This is the main tube of a stand-up floor roller, from the roller head to the user's upper hand. Measure from the floor point under the axle; the rollers' front is 25 mm ahead of it.

- Lower end: butts on a flat steel plate, centred 35 mm back and 44 mm up, and leaves it rising at 28°. Two 5 mm holes in the plate open into the shaft's bore and drain it.
- Side handle: a 25 mm steel tube joined square to the shaft's side, on the user's right, at 464 mm back and 529 mm up, where the shaft must rise at 52°. That tube is closed except at this joint and has to drain and breathe.
- Upper end: a stock grip for 25 mm tube, 117 mm deep inside, centred 859 mm back and 847 mm up, level within 2°.

The head must enter a recess 80 mm high and 75 mm deep. At worst the floor pushes up at the axle with 460 N; half that, half a million times, is normal use. It is washed with water. Quantity: 1,500 a year.

The three fixed directions, 28°, 52° and level, call for two opposite bends. Both lie in one plane with an 80 mm radius, so one die on a CNC bender makes them. The low first straight keeps the tube 66 mm high at the recess's mouth.

The grip sets the outside at 25 mm. Bending peaks just below the side handle: 460 N × 464 mm = 213 Nm. With a 3 mm wall that is 209 MPa, against 355 for S355, which also welds well. A 2 mm wall would survive the single load at 277 MPa, but not the life: at half load a weld rated at 71 MPa for two million cycles lasts about 270,000 strokes. With 3 mm it is about 630,000, still to be tested.

A 4 mm hole under the side handle lets that tube drain and breathe through the shaft and the plate's holes. It lies in the neutral plane, where bending stress is least. In use, water up to 7.5 mm deep can stay below it; lay the roller down with the side handle uppermost to let that into the shaft, then hold it upright, rollers down, to let it out through the plate's holes. A few drops stay beside the 4 mm hole, as it sits on the crown of the shaft. The ends have a 0.5 mm chamfer, which leads the grip on. Powder coat keeps the water off the outside.

The model, in FreeCAD:

```python
"""Shaft. The origin is the middle of its lower end, not the floor point under the axle.

x runs up the first straight, which rises at 28° in use; y points to the upper side, and -z to the user's right.
"""

import math

import FreeCAD as App
import Part
from FreeCAD import Vector

TUBE_D = 25
TUBE_WALL = 3
TUBE_CHAMFER = 0.5  # leads the grip on
BEND_R = 80
FOOT_L, FOOT_BEND, RUN_L, TOP_BEND, TOP_L = 79, 24, 908, 53, 162
SIDE_AT = 542  # up the straight run
VENT_D = 4  # under the side handle's joint, in the shaft's neutral plane: drains and vents the side handle


def polar(length, angle):
    angle = math.radians(angle)
    return Vector(length * math.cos(angle), length * math.sin(angle), 0)


def bend_end(start_angle, bend):
    """The end of a bend, from its start."""
    chord = 2 * BEND_R * math.sin(math.radians(abs(bend) / 2))
    return polar(chord, start_angle + bend / 2)


def shaft_path():
    start = Vector(0, 0, 0)
    foot_end = Vector(FOOT_L, 0, 0)
    run_start = foot_end + bend_end(0, FOOT_BEND)
    run_end = run_start + polar(RUN_L, FOOT_BEND)
    top_start = run_end + bend_end(FOOT_BEND, -TOP_BEND)
    top_end = top_start + polar(TOP_L, FOOT_BEND - TOP_BEND)
    foot_mid = foot_end + bend_end(0, FOOT_BEND / 2)
    top_mid = run_end + bend_end(FOOT_BEND, -TOP_BEND / 2)
    return Part.Wire([
        Part.LineSegment(start, foot_end).toShape(),
        Part.Arc(foot_end, foot_mid, run_start).toShape(),
        Part.LineSegment(run_start, run_end).toShape(),
        Part.Arc(run_end, top_mid, top_start).toShape(),
        Part.LineSegment(top_start, top_end).toShape(),
    ])


def sweep_circle(radius):
    profile = Part.Wire([Part.makeCircle(radius, Vector(0, 0, 0), Vector(1, 0, 0))])
    return shaft_path().makePipeShell([profile], True, False)


shaft = sweep_circle(TUBE_D / 2).cut(sweep_circle(TUBE_D / 2 - TUBE_WALL))
end_edges = [
    edge
    for face in shaft.Faces
    if isinstance(face.Surface, Part.Plane)
    for edge in face.OuterWire.Edges
]
shaft = shaft.makeChamfer(TUBE_CHAMFER, end_edges)

vent_at = Vector(FOOT_L, 0, 0) + bend_end(0, FOOT_BEND) + polar(SIDE_AT, FOOT_BEND)
vent = Part.makeCylinder(VENT_D / 2, TUBE_D, vent_at, Vector(0, 0, -1))

result = shaft.cut(vent)
Part.show(result)
```
